- Twenty a year are needed, for the wrists of a humanoid robot.
- Job: carries the idler end of the wrist's hinge, opposite the servo, and lets the finger lines' sheaths pass.
- Datum: the wrist's axis where it crosses the forearm's; x toward the servo, z up the forearm.
- Bearing: 6 x 19 x 6 mm on the axis, its near face at x −4.5. A pin on the hand turns in it.
- Hand: its hinge begins at x −4. Beyond that it has a hollow of 25.6 mm radius, and swings 45° each way.
- Forearm: a saddle of 25 mm radius above the axis, with 3.9 mm holes from above at x −9, y ±14. Their screws are 25 mm long, and the heads bear at z 33.
- Sheaths: ten, 2.2 mm across, come down near the axis between x −14 and −26 and bend with the hand.
- Thumb servo's lead: three cores of 0.9 mm, comes down beside the sheaths at about x −30 and bends with them.
- Load: 75 N on the bearing.

The saddle above and the hand's hollow below both ask for a cylinder, so the barrel is 50 mm across. It runs from x −4.5 to −42 and leaves 0.6 mm to the hand.

The bearing is pressed into the end face, against a shoulder with a 14 mm bore that touches the outer ring only. Over a seat 19 mm across and 6 mm deep, 75 N is under 1 MPa, so PETG will do. The piece is filament-printed on its far end with this seat upward, which keeps the seat round.

Behind the bearing a chamber runs from x −13 to −35. It is 14 mm wide above the axis, where the sheaths come in, and fans out below it, so they can bend with the hand either way. Five slits, 2 mm wide, open from it at front and rear. In printing, the chamber's end at x −13 is a flat roof up to 42 mm wide with a free edge. It needs support, which comes out through the open underside.

Two 3.5 mm screws come down through the saddle. They end beside the bearing's seat with more than 4 mm of plastic between, and bite about 13 mm deep.

CAD program (FreeCAD, mm):

```python
"""Wrist barrel."""

import math

import FreeCAD as App
import Part
from FreeCAD import Vector

LEAD = 0.5  # lead-in of seats and shaft ends
PRESS = 0.06  # interference of pressed bearings, spigots and dowels, on the diameter or across the flats
B626 = (6, 19, 6)
BARREL_R = 25
BARREL_IN = -42
TONGUE = (-4, 10)
SLITS = [-15 - 4.5 * k for k in range(5)]
X = Vector(1, 0, 0)
Z = Vector(0, 0, 1)


def sin(degrees):
    return math.sin(math.radians(degrees))


def cos(degrees):
    return math.cos(math.radians(degrees))


def polar(r, angle):
    return r * cos(angle), r * sin(angle)


def both_sides(points):
    """An outline that is symmetric about v, from its half at +u."""
    return [*points, *((-u, v) for u, v in reversed(points))]


def prism(start, end, points):
    """An outline of (y, z), extruded along X."""
    corners = [Vector(start, y, z) for y, z in points]
    outline = Part.makePolygon(corners + corners[:1])
    return Part.Face(outline).extrude(X * (end - start))


def seat(mouth, floor, d):
    """A bore with a lead-in at its mouth."""
    bore = Part.makeCylinder(d / 2, mouth - floor, Vector(mouth, 0, 0), -X)
    lead_in = Part.makeCone(d / 2 + LEAD, d / 2, LEAD, Vector(mouth, 0, 0), -X)
    return bore.fuse(lead_in)


def lip(bearing):
    """Bore of a lip that bears on the outer ring alone."""
    return bearing[1] - round(0.35 * (bearing[1] - bearing[0]))


SCREW_LENGTH = 25
SCREW_HEAD = 33  # the heads bear at this height
SCREW_PILOT = 2.8
BARREL_SCREWS = [(-9, y) for y in (-14, 14)]

face = TONGUE[0] - 0.5
barrel = Part.makeCylinder(BARREL_R, face - BARREL_IN - 1.2, Vector(BARREL_IN + 1.2, 0, 0), X)
barrel = barrel.fuse(Part.makeCone(BARREL_R - 1, BARREL_R, 1.2, Vector(BARREL_IN, 0, 0), X))

# room for the sheaths to bend; inside them the lines keep their length
barrel = barrel.cut(prism(SLITS[-1] - 2, SLITS[0] + 2, [(-7, 30), (7, 30), (7, 0), polar(30, -35), (0, -40), polar(30, -145), (-7, 0)]))
for x in SLITS:
    barrel = barrel.cut(prism(x - 1, x + 1, both_sides([(3, 0), polar(30, 12), polar(30, 42), (3, 2)])))

barrel = barrel.cut(seat(face, face - B626[2], B626[1] - PRESS))
barrel = barrel.cut(Part.makeCylinder(lip(B626) / 2, B626[2] + 1, Vector(face, 0, 0), -X))

for x, y in BARREL_SCREWS:
    barrel = barrel.cut(Part.makeCylinder(SCREW_PILOT / 2, SCREW_LENGTH + 1.5, Vector(x, y, SCREW_HEAD), -Z))

result = barrel.removeSplitter()
Part.show(result)
```
